Fingers set the date on a stamp by four wheels, but should keep off the inky type bands beside them. This part shields the bands.

Datum: the axis of the wheel shaft; x = 0 in the middle, z toward the print.

- Shaft: 3 mm steel, fixed in posts whose inner faces are at x = ±15.
- Wheels: outer faces of the stack at x = ±13.45. Their finger flanges are 9.5 mm in radius and 1.2 mm thick, centred at x = -12.85, -5.35, 3.35 and 12.85, and must be reachable from front and rear.
- Bands: the type's corners run 6.4 mm from the axis. A band is driven by bumps 0.5 mm high, which must not climb out of the wheels' flutes.
- The platen's underside is at z = 17 and may come 0.3 mm nearer. Two ribs under it, with inner faces at y = ±9, reach down to z = 13.8.
- The whole unit turns over about z = 12.4; nothing may be farther than 31 mm from there.
- It goes on from negative z after the wheels, and must come off again for a change of bands.
- Load: fingertips only. 60,000 a year.

Four flanges must come through, so the shield can't be one closed trough. It is three U-shaped guards between the flanges, joined by a plate beyond the wheels, all one ABS moulding. The gaps are 1.7 mm wide for flanges of 1.2 mm.

The guards have an outer radius of 8.5 mm, so each flange stands out by 1 mm for the finger. Shallow notches in the plate's front and rear edges give the fingertip more room. Inside, the guards lie about 0.6 mm from the type's corners at the nearest, and about 0.4 mm once the band is stretched on its drum. To climb out of its flute, a bump 0.5 mm high would have to stand on the drum, 4.4 mm in radius. The type is 4 mm wide and, with its band, 2 mm thick, so its corners would then be √(6.9² + 2²) = 7.2 mm from the axis. The guard leaves them 7.0 mm below the shaft, so the bump stays in.

The fixed shaft is the nearest thing to hold on to. A fork 1.2 mm thick at each end fits between wheels and post and snaps over it. Its mouth is 2.2 mm wide, so each prong gives 0.4 mm. A long slot below the shaft frees the prongs to about 9.7 mm, which keeps the strain near 1.5 x 2.4 x 0.4/9.7² = 1.5 %. The fork can be pulled off again.

The model, in FreeCAD:

```python
"""Band cover. Here z = 0 is the axis that the unit turns about; the wheel shaft, the brief's datum, is at z = -12.4."""

import FreeCAD as App
import Part
from FreeCAD import Vector
from math import radians, tan

DRAFT = 0.6
TEXT_T = 2.4
FACE = 9
PLATEN_T = 2
PLATEN_TOP = FACE - TEXT_T
PLATEN_Z = PLATEN_TOP - PLATEN_T
LEVEL = 0.3
WHEEL_Z = -12.4
FLANGE_R = 9.5
FLANGE_T = 1.2
SHAFT_D = 3
DRUMS, WHEEL_GAP = {"day": 3.1, "month": 7.4, "year": 8.2}, 0.1
COVER_R, COVER_T, LEDGE_D, EAR_X = 8.5, 1.2, 11, 13.6
GUARD_R, GUARD_LIFT, FORK_W = 7.25, 0.25, 7  # the cover lies closer to the type than a bump is high, so that no band can jump a flute
DAY, MONTH, YEAR = (FLANGE_T + drum + WHEEL_GAP for drum in DRUMS.values())
STACK = 2 * DAY + MONTH + YEAR - WHEEL_GAP
WHEELS = [(-STACK / 2, 1), *((-STACK / 2 + x - WHEEL_GAP, -1) for x in (2 * DAY, 2 * DAY + MONTH, 2 * DAY + MONTH + YEAR))]


def grown(height):
    return height * tan(radians(DRAFT))


def u_section(r, top):
    """A U around the wheels, drawn at x = 0."""
    half = r + grown(top - WHEEL_Z)
    a, b = Vector(0, -half, top), Vector(0, -r, WHEEL_Z)
    c, d = Vector(0, r, WHEEL_Z), Vector(0, half, top)
    return Part.Face(Part.Wire([
        Part.makeLine(a, b),
        Part.Arc(b, Vector(0, 0, WHEEL_Z - r), c).toShape(),
        Part.makeLine(c, d),
        Part.makeLine(d, a),
    ]))


def drafted(middle, half, reach, way):
    """Outline points (across, y) with draft both ways from y = 0; it widens if way is 1 and narrows if it is -1."""
    end = half + way * grown(reach)
    return [
        (middle - end, -reach),
        (middle - half, 0),
        (middle - end, reach),
        (middle + end, reach),
        (middle + half, 0),
        (middle + end, -reach),
    ]


def prism(points, direction):
    return Part.Face(Part.makePolygon([*points, points[0]])).extrude(direction)


ledge = WHEEL_Z - FLANGE_R - 0.3
flanges = [x + way * FLANGE_T / 2 for x, way in WHEELS]
length = 2 * flanges[-1]
along = Vector(length, 0, 0)
shell = u_section(COVER_R, PLATEN_Z - LEVEL).extrude(along).translated(Vector(-length / 2, 0, 0))
rib = Part.makeBox(length, 5, 3, Vector(-length / 2, -2.5, ledge))
guard = u_section(GUARD_R, PLATEN_Z).extrude(along).translated(Vector(-length / 2, 0, GUARD_LIFT))

# snaps on the wheel shaft
slot_w = SHAFT_D - 0.8
slot_l = 17 - slot_w
slot_z = WHEEL_Z - slot_l / 2
mouth = [(-1.1, WHEEL_Z + 1.3), (1.1, WHEEL_Z + 1.3), (1.8, WHEEL_Z + 2.4), (-1.8, WHEEL_Z + 2.4)]
fork = Part.makeBox(COVER_T, FORK_W, WHEEL_Z + 2.4 - ledge, Vector(EAR_X, -FORK_W / 2, ledge)).cut([
    Part.makeCylinder(SHAFT_D / 2 + 0.03, COVER_T, Vector(EAR_X, 0, WHEEL_Z), Vector(1, 0, 0)),
    Part.makeCylinder(slot_w / 2, COVER_T, Vector(EAR_X, 0, slot_z), Vector(1, 0, 0)),
    Part.makeBox(COVER_T, slot_w, slot_l, Vector(EAR_X, -slot_w / 2, slot_z)),
    prism([Vector(EAR_X, y, z) for y, z in mouth], Vector(COVER_T, 0, 0)),
])

slots = [
    prism([Vector(across, y, ledge) for across, y in drafted(x, (FLANGE_T + 0.5) / 2, 10, 1)], Vector(0, 0, 30))
    for x in flanges
]

foot_x = EAR_X + COVER_T
foot_t = COVER_T + 0.2
foot_z = ledge + 0.1 - foot_t / 2
foot_plan = prism(
    [Vector(x, y, foot_z - foot_t) for x, y in drafted(0, foot_x, LEDGE_D / 2, -1)],
    Vector(0, 0, 2 * foot_t),
)
foot_side = prism(
    [Vector(-foot_x - 1, y, z) for z, y in drafted(foot_z, foot_t / 2, LEDGE_D / 2, -1)],
    Vector(2 * foot_x + 2, 0, 0),
)
foot = foot_plan.common(foot_side)

notches = [  # finger notches
    Part.makeCylinder(10, 2 * COVER_T, Vector(0, way * (LEDGE_D + 18) / 2, ledge - 1.5 * COVER_T))
    for way in (-1, 1)
]

cover = shell.fuse(rib).cut([guard, *slots])
cover = cover.fuse(foot).cut(notches)
cover = cover.fuse([fork, fork.mirror(Vector(0, 0, 0), Vector(1, 0, 0))]).removeSplitter()

result = cover
Part.show(result)
```
